Top of a carrier's lifting deck. Origin: its middle; x lengthwise.

- Load: 3 t spread over rubber mats on top. Four jacks support the deck at (±900, ±190).
- Steel ribs below, at y ±135 and ±245, x ±200 and ±780.
- Edge strips, 5 mm thick, complete the outline: 2,400 × 720 mm, corners R100.
- A camera looks up through the middle, 120 mm square.
- Centring cones at (±390, 0) pass through on Ø20 spigots. Their carriers lie below, each with two keys 100 × 16 at (±400, ±104), and screws on 90 × 130 about (±400, 0).
- Jack fixings, put in from above: Ø34 washers that shift 5 mm each way, at (950, 212), (850, 168), (950, −168), (850, −212), and the same turned by 180°. At (950, 212) and (−950, 168), bushes with Ø34 flanges take the washers' place and locate the deck.
- Hoisting bosses, neck Ø36, at (±745, ±190).
- 100 a year.

The ribs carry the deck lengthwise; this plate spreads the load between them and holds the fittings. Evenly spread, 3 t is 17 kPa. Over the widest 262 mm between ribs that gives only 14 MPa in 8 mm of steel.

The 8 mm comes from the fittings. It gives the carriers' M8 screws a full diameter of thread, and the cone keys a deep enough slot to push against.

S355 welds well to ribs and edges. One laser cut makes the outline and every opening:

- **2,390 × 710 mm, corners R95:** the edge strips stand round it.
- **Key slots, 100.5 × 16.5:** a quarter of a millimetre free all round.
- **Cone holes, Ø21:** clear of the spigots, since the keys take the side load.
- **Jack openings, Ø48:** a 34 mm washer can shift 5 mm each way with 2 mm to spare.
- **Boss holes, Ø36.6:** a loose fit for welding.

The eight threads are tapped after welding.

CAD program (FreeCAD, mm):

```python
"""Deck plate, top up. Its origin is the middle of its underside."""

import FreeCAD as App
import Part
from FreeCAD import Vector

LENGTH, WIDTH, CORNER = 2400, 720, 100
WELD_GAP = 0.3
DECK_T = 8
DECK_RIM_T = 5
WINDOW = 120
CONE_X = 390
SLOT_X = 400
SLOT_Y = 104
KEY_L = 100
KEY_W = 16
BOSS_X = 745
BOSS_NECK = 36
CONE_SPIGOT = 20
JACK_X = 900
JACK_Y = 190
FLOAT_POCKET = 48


def grid(a, b):
    return [(x * a / 2, y * b / 2) for x in (-1, 1) for y in (-1, 1)]


def shifted(points, x, y=0):
    return [(u + x, v + y) for u, v in points]


def both_ends(points):
    return points + [(-x, -y) for x, y in points]


CARRIER_SCREWS = grid(90, 130)
DECK_SCREWS = both_ends([(50, 22)])
JACK_SPOTS = [(JACK_X, side * JACK_Y) for side in (1, -1)]
DECK_THREADS, BOSSES = both_ends(shifted(CARRIER_SCREWS, SLOT_X)), grid(2 * BOSS_X, 2 * JACK_Y)


def box(length, width):
    return Part.makeBox(length, width, DECK_T, Vector(-length / 2, -width / 2, 0))


def circles(d, points):
    return [Part.makeCylinder(d / 2, DECK_T, Vector(x, y, 0)) for x, y in points]


def slot(length, width):
    r = width / 2
    x = length / 2 - r
    wire = Part.Wire([
        Part.LineSegment(Vector(-x, -r, 0), Vector(x, -r, 0)).toShape(),
        Part.Arc(Vector(x, -r, 0), Vector(x + r, 0, 0), Vector(x, r, 0)).toShape(),
        Part.LineSegment(Vector(x, r, 0), Vector(-x, r, 0)).toShape(),
        Part.Arc(Vector(-x, r, 0), Vector(-x - r, 0, 0), Vector(-x, -r, 0)).toShape(),
    ])
    return Part.Face(wire).extrude(Vector(0, 0, DECK_T))


def plan(inset):
    plate = box(LENGTH - 2 * inset, WIDTH - 2 * inset)
    corners = [e for e in plate.Edges if e.BoundBox.ZLength > DECK_T / 2]
    return plate.makeFillet(CORNER - inset, corners)


def deck_holes(length, width, cone_d):
    key = slot(length, width)
    slots = [key.translated(Vector(x, y, 0)) for x, y in grid(2 * SLOT_X, 2 * SLOT_Y)]
    return slots + circles(cone_d, both_ends([(CONE_X, 0)]))


holes = [box(WINDOW, WINDOW)]
holes += deck_holes(KEY_L + 0.5, KEY_W + 0.5, CONE_SPIGOT + 1)
holes += circles(8, DECK_THREADS)
holes += circles(FLOAT_POCKET, [p for at in both_ends(JACK_SPOTS) for p in shifted(DECK_SCREWS, *at)])
holes += circles(BOSS_NECK + 2 * WELD_GAP, BOSSES)

result = plan(DECK_RIM_T).cut(holes)
Part.show(result)
```
